- Link between shoulder and elbow of a six-axis robot arm; 150 a year.
- Datum: shoulder axis along y. The elbow axis is parallel at z 413; x points rearward.
- The foot turns in a shoulder gap 97 mm wide, with 75 mm free below the axis.
- Shoulder reducer: flange 126 × 9 seated at y 27, body 110 × 33 behind it, twelve M4 on 118. Opposite: bearing 40 × 52 × 7, outer face near y −45.
- The elbow housing, 105 wide over rings of 121 diameter, turns about z 413; its rear sweeps a radius of 127.
- Elbow drive flange on y 63: spigot 76, sixteen M4 on 88. Cable hub on y −63: spigot 42, four M4 on 52.
- Elbow motor: 60 square, 118 long, axis at x 15, z 231, plate on y 67 with four M4.
- Cables run inside from shoulder bearing to cable hub, through two clips, each on one M4 on y −67: x 24, z 288 and x 19, z 350.
- 5 mm pins set the zero positions: one from the shoulder into y −45.5 at x 23, z 69; one through an eye with its face on y −67, at x 49.6, z 458.4, into the elbow housing.
- The forearm, 108 wide, must roll when folded down in front to 25° from this arm. Its own line passes 42 mm from the elbow axis, and its corners sweep a radius of 73 about it.
- Peak bending 433 N m; coolant mist.

The link has to hold the shoulder's reducer, the elbow's drive flange, a motor and a cable way in one stiff body. At 150 a year a sand casting in A356 gives that hollow shape without a costly die; cores form the inside, the side pockets and the gap of the fork, and the fits are milled.

- The foot is a drum 91 wide, which leaves 3 mm to each shoulder cheek. A 10 mm ring inside takes the reducer's screws.
- The boss for the shoulder's zero pin is drawn to y −46, but its hole only to y −45.8, so a 0.2 mm skin shuts it. The boss must be faced to y −45.5, which opens the hole.
- Above it a closed neck, about 103 × 83 with 4.5 mm walls, carries the load: 433,000 × 52 / 2.45 million = 9 MPa.
- The neck widens into two prongs 112 apart, 3.5 mm clear of the elbow's rings on each side. Their outer sides are open pockets for belt and cables, with lands at y ±86 and six M4 threads a side for covers.
- The motor lies across the arm below the fork, through a window in the drive-side web.
- From x −24 the floor of the fork falls away forward, at 25° to the arm's length, which makes room for the folded forearm to roll.

CAD program (FreeCAD, mm):

```python
"""Upper arm. J2 is the shoulder axis, J3 the elbow axis."""

import math
import FreeCAD as App
import Part
from FreeCAD import Vector

UPPER = 413
DRAFT = math.tan(math.radians(1.1))  # walls lean from the parting
WALL = 4.5
EDGE_R = 3  # cast edges
CORE_R = 2.5  # corners of the cored rooms
LEAD = 0.5  # lead-in chamfer of bores and spigots
ZERO_LUG_2 = (23, 69)
LUG_R = 7
ZERO_HOLE = 5
DRUM_R, DRUM_HALF = 67.5, 45.5
PRONG_R, PRONG_LOW, PRONG_BENDS = 62, (15, 231, 53), (-2400, 2000)
PRONG_IN, PRONG_LAND, CROTCH, CROTCH_R = 56, 86, 282, 14
RAMP_X, RAMP = -24, 25  # the crotch falls away to the front from here, so that the forearm can roll when it is folded down
NECK = [(30, -58, 58, 42), (50, -52, 54, 41.5), (70, -50, 53.4, 41.3), (95, -48.8, 55, 42), (122, -47.3, 57.3, 45.5),  # z, front, rear, half width
        (148, -45.6, 60, 53), (172, -43.8, 62.8, 63), (194, -42.2, 65.6, 74), (212, -40.8, 67.7, 80.5), (230, -39.3, 69.3, 83)]
NECK_R = 8
ARM_CLIPS = [(24, 288), (19, 350)]
ARM_SCREWS = [(0, UPPER + 57), (-57, UPPER), (57, UPPER), (-33, 231), (63, 231), (15, 183)]
ZERO_LUG_3 = (49.6, UPPER + 45.4)
LUG_3_FACE = -67
# strain wave reducer, housed cup set 32, 120 to 1, 178 N m, rear input bearing
C32_OD, C32_FT, C32_PCD, C32_N, C32_M, C32_LIFT, C32_BODY = 126, 9, 118, 12, 4, 10, 110
J2_FACE = 46
J3_FACE = 53
PLUG = (8, 14, 16)
M400_SIDE = 60
J3_EARS = [(-38.5, -14), (38.5, -14), (-34, 42), (34, 42)]
B3_PITCH, B3_SMALL, B3_LARGE, B3_TEETH = 5, 30, 36, 106
J3_MOTOR_WAY = -85.3  # direction from the axis to its motor
PLATE_OUT = 14
TIGHT = 0.01
FLOAT = 0.5
IDLE = (40, 52, 7)  # bearing 6808
FLANGE_SPIGOT, FLANGE_REACH, FLANGE_D, FLANGE_PCD, FLANGE_N, FLANGE_M = 76, 10, 100, 88, 16, 4
HUB_D = 62
HUB_PCD = 52
HUB_PILOT = 42
SIDES = (-1, 1)


def polar(r, degrees, about=(0, 0)):
    return about[0] + r * math.cos(math.radians(degrees)), about[1] + r * math.sin(math.radians(degrees))


def facing(at, way):
    """A place at a point, with its z along +y or -y."""
    return App.Placement(Vector(*at), App.Rotation(Vector(1, 0, 0), -90 * way))


def on_side(y, points):
    """Places at (x, z) that look outward from a face at y."""
    return [facing((x, y, z), math.copysign(1, y)) for x, z in points]


def bolt_circle(place, pcd, count, z=0, start=0):
    return [place * App.Placement(Vector(*polar(pcd / 2, start + 360 * k / count), z), App.Rotation()) for k in range(count)]


def arc(a, b, c):
    return Part.Arc(a, b, c).toShape()


def rounded(corners):
    """A closed wire through corners, each a point and its radius."""
    bends, edges = [], []
    for k, (p, r) in enumerate(corners):
        a = (corners[k - 1][0] - p).normalize()
        b = (corners[(k + 1) % len(corners)][0] - p).normalize()
        half = a.getAngle(b) / 2
        run = r / math.tan(half)
        middle = p + (a + b).normalize() * (r / math.sin(half) - r)
        bends.append((p + a * run, middle, p + b * run))
    for k, (start, middle, end) in enumerate(bends):
        if corners[k][1]:
            edges.append(arc(start, middle, end))
        edges.append(Part.LineSegment(end, bends[(k + 1) % len(bends)][0]).toShape())
    return Part.Wire(edges)


def drafted(outline, half):
    """A body from -half to half along y. Its outline(inset, y) holds at the ends, and grows by the draft toward the parting."""
    one = Part.makeLoft([outline(-DRAFT * half, 0), outline(0, half)], True, True)
    return one.fuse(one.mirror(Vector(0, 0, 0), Vector(0, 1, 0)))


def round_at(x, z, r):
    return lambda inset=0, y=0: Part.Wire(Part.Circle(Vector(x, y, z), Vector(0, 1, 0), r - inset).toShape())


def slab(face, y0, y1):
    """A flat figure in x and z, from y0 to y1."""
    return [f.translated(Vector(0, y0, 0)).extrude(Vector(0, y1 - y0, 0)) for f in face.Faces]


def pocket(face, y0, y1):
    """A cored slab, with its corners rounded."""
    core = slab(face, y0, y1)[0]
    return core.makeFillet(CORE_R, [e for e in core.Edges if e.BoundBox.YLength < 1])


def rod(d, a, b):
    a, b = Vector(*a), Vector(*b)
    return Part.makeCylinder(d / 2, (b - a).Length, a, b - a)


def turned(profile):
    """A solid of revolution about z from (radius, z) points."""
    points = [Vector(r, 0, z) for r, z in profile]
    return Part.Face(Part.makePolygon(points + points[:1])).revolve(Vector(0, 0, 0), Vector(0, 0, 1), 360)


def prong(inset=0, y=0):
    """A prong of the upper arm: the rounds about J3 and about its motor, joined by two long arcs."""
    rounds = [(Vector(0, y, UPPER), PRONG_R - inset), (Vector(PRONG_LOW[0], y, PRONG_LOW[1]), PRONG_LOW[2] - inset)]
    edges, ends = [], []
    for ((a, ra), (b, rb)), bend in zip((rounds, rounds[::-1]), PRONG_BENDS):
        bend -= inset
        span, da, db = (b - a).Length, abs(bend - ra), abs(bend - rb)
        along = (da * da - db * db + span * span) / (2 * span)
        way = (b - a) * (1 / span)
        centre = a + way * along + Vector(-way.z, 0, way.x) * math.copysign(math.sqrt(da * da - along * along), bend)
        p, q = (centre + (c - centre).normalize() * abs(bend) for c in (a, b))
        edges.append(arc(p, centre + ((p + q) * 0.5 - centre).normalize() * abs(bend), q))
        ends += [p, q]
    (top, r_top), (low, r_low) = rounds
    return Part.Wire([arc(ends[3], top + Vector(0, 0, r_top), ends[0]), edges[0],
                      arc(ends[1], low - Vector(0, 0, r_low), ends[2]), edges[1]])


def pitch_r(pitch, teeth):
    return pitch * teeth / (2 * math.pi)


def centres(pitch, small, large, teeth):
    """Distance between the pulleys of a belt."""
    r1, r2, c = pitch_r(pitch, small), pitch_r(pitch, large), 100
    for _ in range(8):
        a = math.asin((r1 - r2) / c)
        c = (pitch * teeth - r1 * (math.pi + 2 * a) - r2 * (math.pi - 2 * a)) / (2 * math.cos(a))
    return c


C32_SEAT = -C32_LIFT - C32_FT
J3_MOTOR = polar(centres(B3_PITCH, B3_SMALL, B3_LARGE, B3_TEETH), J3_MOTOR_WAY, (0, UPPER))
J2_ON_ARM = facing((0, J2_FACE, 0), 1)
J3_PAD = facing((0, J3_FACE + FLANGE_REACH, UPPER), 1)
J3_HUB = facing((0, -J3_FACE - FLANGE_REACH, UPPER), -1)


def shifted(points, by):
    return [(x + by[0], z + by[1]) for x, z in points]


J3_PADS = shifted(J3_EARS, J3_MOTOR)


def zero_lug(at, axis, y0, y1):
    """An eye on the edge of a prong, which widens toward the joint."""
    way = math.degrees(math.atan2(at[1] - axis[1], at[0] - axis[0]))

    def outline(r, y):
        a, b = (polar(r, way + s * 65, at) for s in SIDES)
        points = [a, polar(r, way, at), b, polar(2 * LUG_R, way + 155, b), polar(2 * LUG_R, way - 155, a)]
        a, tip, b, c, d = (Vector(x, y, z) for x, z in points)
        return Part.Wire([arc(a, tip, b), *Part.makePolygon([b, c, d, a]).Edges])

    return Part.makeLoft([outline(LUG_R + 2 * DRAFT * (y0 - y1), y0), outline(LUG_R, y1)], True, True)


def neck_section(z, front, rear, half, inset=0):
    r, lean = max(NECK_R - inset, 3), 1.5 * DRAFT * half
    return rounded([(Vector(front + inset, 0, z), 0),
                    (Vector(front + inset + lean, inset - half, z), r),
                    (Vector(rear - inset - lean, inset - half, z), r),
                    (Vector(rear - inset, 0, z), 0),
                    (Vector(rear - inset - lean, half - inset, z), r),
                    (Vector(front + inset + lean, half - inset, z), r)])


def arm_gap():
    """The gap between the prongs, in which the elbow turns."""
    top, half, low = UPPER + PRONG_R + 230, PRONG_IN, CROTCH
    section = Part.Face(rounded([(Vector(RAMP_X, 0, low - DRAFT * half), 0),
                                 (Vector(RAMP_X, half, low), CROTCH_R),
                                 (Vector(RAMP_X, half, top), 0),
                                 (Vector(RAMP_X, -half, top), 0),
                                 (Vector(RAMP_X, -half, low), CROTCH_R)]))
    x, z = polar(1, -90 - RAMP)
    gap = section.extrude(Vector(100 - RAMP_X, 0, 0))
    return gap.fuse(section.extrude(Vector(x, 0, z) * 180)).removeSplitter()


def arm_skin():
    prongs, gap = drafted(prong, PRONG_LAND), arm_gap()
    body = prongs.cut(gap).removeSplitter()

    # The rim of the gap lies both on the prongs' outer skin and on the gap
    rim = []
    for e in body.Edges:
        middle = Part.Vertex(e.valueAt((e.FirstParameter + e.LastParameter) / 2))
        if all(s.Shells[0].distToShape(middle)[0] < 0.01 for s in (prongs, gap)):
            rim.append(e)
    body = body.makeFillet(EDGE_R, rim)

    neck = Part.makeLoft([neck_section(*row) for row in NECK], True, False, False, 8)
    drum = drafted(round_at(0, 0, DRUM_R), DRUM_HALF)
    drum = drum.makeFillet(4, [e for e in drum.Edges if e.CenterOfMass.y < 0.1 - DRUM_HALF])
    lug_2 = Part.makeCone(LUG_R + 1.5, LUG_R, 8.5, Vector(ZERO_LUG_2[0], -DRUM_HALF + 8, ZERO_LUG_2[1]), Vector(0, -1, 0))
    lug_3 = zero_lug(ZERO_LUG_3, (0, UPPER), -PRONG_IN, LUG_3_FACE)
    for piece in (neck, drum, lug_2, lug_3):
        body = body.fuse(piece)
    return body.removeSplitter()


PITCH = {3: 0.5, 4: 0.7, 5: 0.8, 8: 1.25, 16: 1.5}
TAP_RUN = 2.5  # pitches of drilled hole under a thread


def cutter(kind, d, depth):
    if kind == "tap":
        r, end = (d - PITCH[d]) / 2, -depth - TAP_RUN * PITCH[d]
        return turned([(0, 0.3), (d / 2, 0.3), (d / 2, -depth), (r, -depth), (r, end), (0, end)])
    if kind == "seat":
        return turned([(0, 1), (d / 2 + LEAD + 0.3, 1), (d / 2 + LEAD + 0.3, 0.3), (d / 2, -LEAD), (d / 2, -depth), (0, -depth)])
    return rod(d, (0, 0, 1 if kind == "recess" else 0.3), (0, 0, -depth))


def cutters(kind, places, d, depth):
    return [cutter(kind, d, depth).transformed(place.toMatrix()) for place in places]


def posts(d, y0, y1, points):
    return [rod(d, (x, y0, z), (x, y1, z)) for x, z in points]


def housing_cuts(place, face, ring):
    """Room, pilot bore and threads for the flange of a unit that lies face below the surface."""
    return [*cutters("recess", bolt_circle(place, 0, 1, face), C32_OD + 1, face - C32_SEAT),
            *cutters("seat", bolt_circle(place, 0, 1, C32_SEAT), C32_BODY, ring + 1),
            *cutters("tap", bolt_circle(place, C32_PCD, C32_N, C32_SEAT), C32_M, ring + 1)]


def flange_cuts(pad, through):
    """Bore and threads for a drive flange."""
    return [*cutters("seat", [pad], FLANGE_SPIGOT, through),
            *cutters("tap", bolt_circle(pad, FLANGE_PCD, FLANGE_N, start=15), FLANGE_M, through)]


def hub_cuts(place):
    """Bore and threads for an idle hub."""
    return [*cutters("seat", [place], HUB_PILOT, 8.5),
            *cutters("tap", bolt_circle(place, HUB_PCD, 4, start=45), 4, 8.5)]


def motor_window(at, y0, y1, plugs, wide):
    """The opening through which a 60 mm motor and its plugs go in."""
    def opening(x, z, width, height, r):
        corners = [(-1, -1), (1, -1), (1, 1), (-1, 1)]
        return Part.Face(rounded([(Vector(x + i * width / 2, 0, z + k * height / 2), r) for i, k in corners]))

    return [*slab(opening(*at, M400_SIDE + 5, M400_SIDE + 5, 4), y0, y1),
            *slab(opening(at[0] + plugs[0] * M400_SIDE / 2, at[1] + plugs[1] * M400_SIDE / 2, wide, 2 * PLUG[0] + 6, 3), y0, y1)]


def web_pads(y_in, face, centre, plates, clips):
    """What stands on the two webs of a fork: pads for drive flange, idle hub, motor plate and clips."""
    pad, plate = face + FLANGE_REACH, face + PLATE_OUT
    return [*posts(FLANGE_D, y_in, pad, [centre]), *posts(HUB_D, -y_in, -pad, [centre]),
            *posts(10, y_in, plate, plates), *posts(10, -y_in, -plate, clips)]


SEAT_RING = 10  # thickness of the ring that the J2 unit is screwed to
ARM_CUTS = [
    *housing_cuts(J2_ON_ARM, DRUM_HALF - J2_FACE, SEAT_RING),
    *cutters("seat", on_side(-DRUM_HALF, [(0, 0)]), IDLE[1] - TIGHT, IDLE[2] + FLOAT),  # seat of the idle bearing
    *flange_cuts(J3_PAD, 8.5), *hub_cuts(J3_HUB),
    *cutters("tap", on_side(J3_FACE + PLATE_OUT, J3_PADS), 4, 7.2),  # screws of the J3 motor plate
    *cutters("tap", on_side(-J3_FACE - PLATE_OUT, ARM_CLIPS), 4, 7.2),  # screws of the cable clips
    *cutters("ream", on_side(-DRUM_HALF, [ZERO_LUG_2]), ZERO_HOLE, 5),  # zero hole of J2
    *cutters("ream", on_side(LUG_3_FACE, [ZERO_LUG_3]), ZERO_HOLE, -LUG_3_FACE - PRONG_IN + 1),  # zero hole of J3
    *cutters("tap", on_side(PRONG_LAND, ARM_SCREWS) + on_side(-PRONG_LAND, ARM_SCREWS), 4, 11)]  # screws of the covers


def bearing_boss(face, wall_in):
    """The boss round an idle bearing, and the hole that is cored through it."""
    return rod(IDLE[1] + 10, (0, wall_in - 1, 0), (0, face + IDLE[2] + 3.5, 0)), rod(IDLE[1] - 5, (0, face - 25, 0), (0, face + IDLE[2] + 5, 0))


def arm_room():
    # Drum, neck, motor room and the pockets of the prongs
    web, seat = PRONG_IN + WALL + 1, J2_FACE + C32_SEAT
    boss, hole = bearing_boss(-DRUM_HALF, WALL - DRUM_HALF)
    low, roof = PRONG_LOW[1] - 6, CROTCH - WALL - 0.8
    knee = RAMP_X + (WALL + 0.5) * (1 - math.sin(math.radians(RAMP))) / math.cos(math.radians(RAMP))
    foot = knee - (roof - low) * math.tan(math.radians(RAMP))
    below = Part.Face(Part.makePolygon([Vector(foot, 0, low), Vector(100, 0, low), Vector(100, 0, roof),
                                        Vector(knee, 0, roof), Vector(foot, 0, low)]))

    room = Part.makeLoft([neck_section(*row, WALL + (1.2 if 140 < row[0] < 200 else 0)) for row in NECK], True, False, False, 8)
    room = room.cut(rod(2 * DRUM_R, (0, seat - SEAT_RING, 0), (0, DRUM_HALF + 1, 0)))
    room = room.fuse(pocket(Part.Face(round_at(0, 0, DRUM_R)(WALL)), WALL - DRUM_HALF, seat - SEAT_RING))
    room = room.fuse([rod(C32_BODY - 4, (0, seat - SEAT_RING - 1, 0), (0, seat + 1.5, 0)),
                      rod(C32_OD - 3, (0, seat + 1.5, 0), (0, DRUM_HALF + 25, 0))])
    room = room.cut([boss, *posts(12, -DRUM_HALF, 9 - DRUM_HALF, [ZERO_LUG_2])])
    room = room.fuse(hole)
    room = room.fuse(slab(Part.Face(prong(WALL - 1)).common(below), -PRONG_IN + 12, PRONG_IN - 12))
    room = room.fuse(slab(Part.Face(prong(WALL - 0.5)).common(below), -web - 1, web - WALL))
    for s in SIDES:
        room = room.fuse(pocket(Part.Face(prong(WALL)), s * web, s * (PRONG_LAND + 25)))
    room = room.fuse(motor_window(J3_MOTOR, web - WALL - 1, web + 1, (0, -1), 2 * PLUG[1] + 9))
    for x, z in J3_PADS[:2]:  # brackets of the lower pads
        room = room.cut(Part.makeBox(23, 7, 12, Vector(x + math.copysign(6, x) - 11.5, web - 2 - 3.5, z - 6)))
    room = room.cut(web_pads(PRONG_IN, J3_FACE, (0, UPPER), J3_PADS, ARM_CLIPS))
    for s in SIDES:
        room = room.cut(posts(10, s * (PRONG_LAND - 16), s * (PRONG_LAND + 30), ARM_SCREWS))
    return room.fuse(posts(FLANGE_SPIGOT - 4, PRONG_IN - 1, web + 8, [(0, UPPER)]) + posts(HUB_PILOT - 4, 1 - PRONG_IN, -web - 8, [(0, UPPER)]))


def make_upper_arm():
    return arm_skin().cut(arm_room()).cut(ARM_CUTS).removeSplitter()


result = make_upper_arm()
Part.show(result)
```
